Two upright side plates under a drone's hub carry its folding legs. They face each other, one turned half a turn. Sizes are across from the centre line and down from the hub's underside.

- Leg hinges: 6 mm pins at ±122, 50 down.
- Servo: case 40 x 20 centred at +22, 17 down, through the plate; four M3 screws on 48 x 10 about the same centre, into 4.2 mm press nuts.
- The other leg's shaft: a bush of 10 outside diameter at -32, 17 down.
- Crank stop: M3 at -45.7, 7 down. Fixing blocks: M3 at ±96, 4 down.
- Hub screws: at ±54.3 a head 5.7 across stands 1.65 below the hub, in line with the plate; clear both.
- Cables: a 13 mm grommet near -14, 13 down.
- Within 85 of the centre, stay less than 42 down; a sprung camera mount moves below.
- Hard landing: 520 N outward on the hinge at -122, with 500 N inward on the bush.
- 240 a year.

The landing forces on hinge and bush pull against each other, so one plate should join both points directly and keep that pull out of the hub. They act 33 mm apart in height, so a turning moment of 17 N m remains; the fixings at ±96 pass it to the hub as 91 N each, one up and one down. A flat profile does it: 3 mm phenolic laminate, routed, with every opening cut in the same set-up.

The plate is 36 mm deep between the legs, which clears the camera mount and leaves 8.8 mm under the servo's opening. Outboard it drops into two lugs, 60 mm down, with 7 mm of material below and outside each hinge hole. The pin bears on 6 x 3 mm, so 520 N gives 29 MPa, which the laminate stands several times over. The lower corners are rounded to 9 mm.

The servo opening has 0.4 mm of play on the case, because its screws locate it. With one servo position and one bush position on opposite sides of the centre, the same plate serves both places when turned round.

The part in build123d (millimetres):

```python
"""Cheek. x runs across from the centre line and y upward; the hub's underside is at y = -16."""

from math import atan2, cos, degrees, radians, sin
from build123d import *

SHEET, THICK_SHEET = 2, 3
CLEAR = {2: 2.2, 2.5: 2.7, 3: 3.2, 4: 4.3}
PRESS_NUT_HOLE = 4.2
SANDWICH = 28  # between the hub's two plates
HALF = SANDWICH / 2
SKIN = HALF + SHEET
BOOM_ANGLES = [22.5 + 45 * k for k in range(8)]
CLAMP_BOLT = 12.5
CLAMP_R = (64, 131.5)
HINGE, LEG_SWING, HINGE_LUG_R = (122, -66), 73, 10  # the lowered legs stand clear of the swinging camera and keep it off the ground
HINGE_PIN_D = 6
BLOCK_Y = 100
BLOCK_SIDE = 8
BLOCK_HOLE = 4
CHEEK_BOTTOM = -52
SERVO_AT, SERVO_CASE, SERVO_OFFSET, SERVO_HOLES = (32, -33), (40, 20), 10, (48, 10)
HORN_R = 33
HORN_ANGLE = 134.5
OVER_CENTRE = 4
CROSS_SHAFT_D = 10
CRANK_W = 11
STOP_D = 8
STOP_R = 14
CHEEK_PORT, GROMMET_HOLE = (-14, -29), 13


def polar(radius, angle, centre=(0, 0)):
    return (centre[0] + radius * cos(radians(angle)), centre[1] + radius * sin(radians(angle)))


def bearing_of(start, end):
    return degrees(atan2(end[1] - start[1], end[0] - start[0]))


def mirrored(x, y):
    return [(x, y), (-x, y), (-x, -y), (x, -y)]


CRANK_DOWN = bearing_of(SERVO_AT, polar(HORN_R, HORN_ANGLE - LEG_SWING, HINGE)) + OVER_CENTRE
SHAFT_BUSH_AT = (-SERVO_AT[0], SERVO_AT[1])  # in a cheek, for the other leg's crank; likewise the stop
STOP_AT = polar((CRANK_W + STOP_D) / 2, 90 - CRANK_DOWN, polar(STOP_R, 180 - CRANK_DOWN, SHAFT_BUSH_AT))
SERVO_SCREWS = [(x - SERVO_OFFSET, y) for x, y in mirrored(SERVO_HOLES[0] / 2, SERVO_HOLES[1] / 2)]
CUT = Mode.SUBTRACT


def holes(points, diameter):
    """Round holes in the sketch being drawn."""
    with Locations(*points):
        Circle(diameter / 2, mode=CUT)


def clamp_bolts(radius):
    return [polar(side, angle + 90, polar(radius, angle)) for angle in BOOM_ANGLES for side in (-CLAMP_BOLT, CLAMP_BOLT)]


with BuildPart() as part:
    with BuildSketch() as outline:
        end, toe = HINGE[0] + HINGE_LUG_R, HINGE[1] - HINGE_LUG_R
        half = [(BLOCK_Y - 10, CHEEK_BOTTOM), (HINGE[0] - 6, toe), (end, toe), (end, CHEEK_BOTTOM), (BLOCK_Y + 14, -SKIN)]
        Polygon(*half, *[(-y, z) for y, z in reversed(half)], align=None)
        fillet([v for v in outline.vertices() if v.Y < -SKIN - 1], 9)
        holes([(side * clamp_bolts(CLAMP_R[0])[2][1], -SKIN) for side in (-1, 1)], 9)
        with Locations(SERVO_AT):
            holes(SERVO_SCREWS, PRESS_NUT_HOLE)
            with Locations((-SERVO_OFFSET, 0)):
                RectangleRounded(SERVO_CASE[0] + 0.4, SERVO_CASE[1] + 0.4, 1.2, mode=CUT)
        holes([SHAFT_BUSH_AT], CROSS_SHAFT_D)
        holes([CHEEK_PORT], GROMMET_HOLE)
        holes([(-HINGE[0], HINGE[1]), HINGE], HINGE_PIN_D)
        holes([STOP_AT] + [(side * (BLOCK_Y - BLOCK_HOLE), -SKIN - BLOCK_SIDE / 2) for side in (-1, 1)], CLEAR[3])
    extrude(amount=THICK_SHEET)

result = part.part
```
